Each of four track flippers on a robot is swung by a gear that must slip on its shaft when the flipper takes a blow above 300 N m; its drive gives 190 N m through an 18-tooth pinion of module 2, whose axis is 68 mm away and whose teeth span z = -9 to 8. Two bronze cones on the shaft grip the gear from inside: each is 80 mm across at its large face, tapers at 15 degrees over 5.5 mm toward the other, and the large faces lie at z = 3.5 and z = -10. A fixed bearing boss of 82 mm comes in from +z as far as z = 4.5, the greased housing is 109 mm in bore, and 240 gears go into a year's robots.

A centre distance of 68 mm and 18 teeth leave 50 for the gear, 104 mm over the tips. When the clutch slips, the teeth carry 300 / 0.05 = 6 kN. On a 16 mm face that is about 6,000 / (16 × 2 × 0.4) = 470 MPa at the root, so I use 16MnCr5, hobbed and case-hardened. Hard seats also let the bronze cones do the wearing.

The clutch sits inside the gear, so the bore is two hollow cones that meet at a waist, 76.4 mm across at z = -3.25. Both taper at 15 degrees. They are ground after hardening, because the slip torque depends on their fit.

On the +z side an 84 mm recess clears the bearing boss by 1 mm all round and in depth. It leaves 5.5 mm of rim under the teeth.

CAD program (build123d, mm):

```python
"""Flipper gear."""

from math import acos, cos, degrees, pi, radians, sin, tan
from build123d import *

def polar(r, angle, centre=(0, 0)):
    return centre[0] + r * cos(radians(angle)), centre[1] + r * sin(radians(angle))


CENTRE = [(0, 0)]
PIVOT_BEARING = (50, 72, 12)
OUTER_BEARING_Z = 4
BOSS_WALL = 5
GEAR_HALF = 8
SHIM_T = 0.5
CONE_D = 80
CONE_T = 5.5
CONE_GAP = 2.5
BRONZE_CONE_ANGLE = 15
CLUTCH_TOP = OUTER_BEARING_Z - SHIM_T
CLUTCH_BACK = CLUTCH_TOP - 2 * CONE_T - CONE_GAP
MODULE = 2
BACKLASH = 0.12
FLIPPER_TEETH = (18, 50)
ALONG_Z = Plane.XY


def disc(d, spots=CENTRE):
    with BuildSketch() as sketch:
        with Locations(*spots):
            Circle(d / 2)
    return sketch.sketch


def outline(corners, ease=fillet):
    with BuildSketch() as sketch:
        Polygon(*[corner[:2] for corner in corners], align=None)
        for x, y, size in (corner for corner in corners if len(corner) == 3 and corner[2]):
            ease(sketch.vertices().sort_by_distance((x, y, 0))[0], size)
    return sketch.sketch


def flank(module, teeth, backlash, shift=0):
    """Root radius, and (radius, half the tooth's angle) up a 20 degree involute; the hob stands `shift` further out."""
    pitch_r, pressure = module * teeth / 2, radians(20)
    base, root, tip = pitch_r * cos(pressure), pitch_r - 1.25 * module + shift, pitch_r + module + shift
    radii = [max(base, root) + (tip - max(base, root)) * share for share in (0, 0.15, 0.4, 0.7, 1)]
    at_base = (pi * module / 2 + 2 * shift * tan(pressure) - backlash) / (2 * pitch_r) + tan(pressure) - pressure
    return root, [(r, degrees(at_base - tan(acos(base / r)) + acos(base / r))) for r in radii]


def involute(module, teeth, backlash):
    """A spur gear with a tooth on +X."""
    root, curve = flank(module, teeth, backlash)
    (foot, wide), (tip, narrow) = curve[0], curve[-1]
    with BuildLine() as tooth:
        for side in (-1, 1):
            Spline(*[polar(r, side * angle) for r, angle in curve])
            if foot > root:
                Line(polar(root, side * wide), polar(foot, side * wide))
        CenterArc((0, 0), tip, -narrow, 2 * narrow)
        CenterArc((0, 0), root, wide, 360 / teeth - 2 * wide)
    with BuildSketch() as sketch:
        make_face([edge.rotate(Axis.Z, 360 * k / teeth) for k in range(teeth) for edge in tooth.edges()])
    return sketch.sketch


def pad(sketch, start, end, plane=ALONG_Z, mode=Mode.ADD):
    extrude(plane.offset(start) * sketch, amount=end - start, dir=plane.z_dir, mode=mode)


def pocket(sketch, start, end, plane=ALONG_Z):
    pad(sketch, start, end, plane, Mode.SUBTRACT)


def turned(section, mode=Mode.ADD):
    """Revolves corners (radius, z) about Z."""
    revolve(Plane.XZ * outline(section, chamfer), Axis.Z, mode=mode)


def drilled(d, spots, mouth, end, plane=ALONG_Z):
    pocket(disc(d, spots), mouth, end, plane)


def cone_seats(angle):
    """Corners (radius, z) of a gear's two hollow cones."""
    waist = (CLUTCH_BACK + CLUTCH_TOP) / 2
    return [(CONE_D / 2, CLUTCH_BACK), (CONE_D / 2 - (CLUTCH_TOP - waist) * tan(radians(angle)), waist), (CONE_D / 2, CLUTCH_TOP)]


def clutch_bore(angle, half, recess):
    turned([(0, CLUTCH_BACK), *cone_seats(angle), (0, CLUTCH_TOP)], Mode.SUBTRACT)
    drilled(recess, CENTRE, CLUTCH_TOP, half)
    drilled(recess, CENTRE, CLUTCH_BACK, CLUTCH_BACK - half)


with BuildPart() as gear:
    pad(involute(MODULE, FLIPPER_TEETH[1], BACKLASH), -GEAR_HALF, GEAR_HALF)
    clutch_bore(BRONZE_CONE_ANGLE, GEAR_HALF, PIVOT_BEARING[1] + 2 * BOSS_WALL + 2)

result = gear.part
```
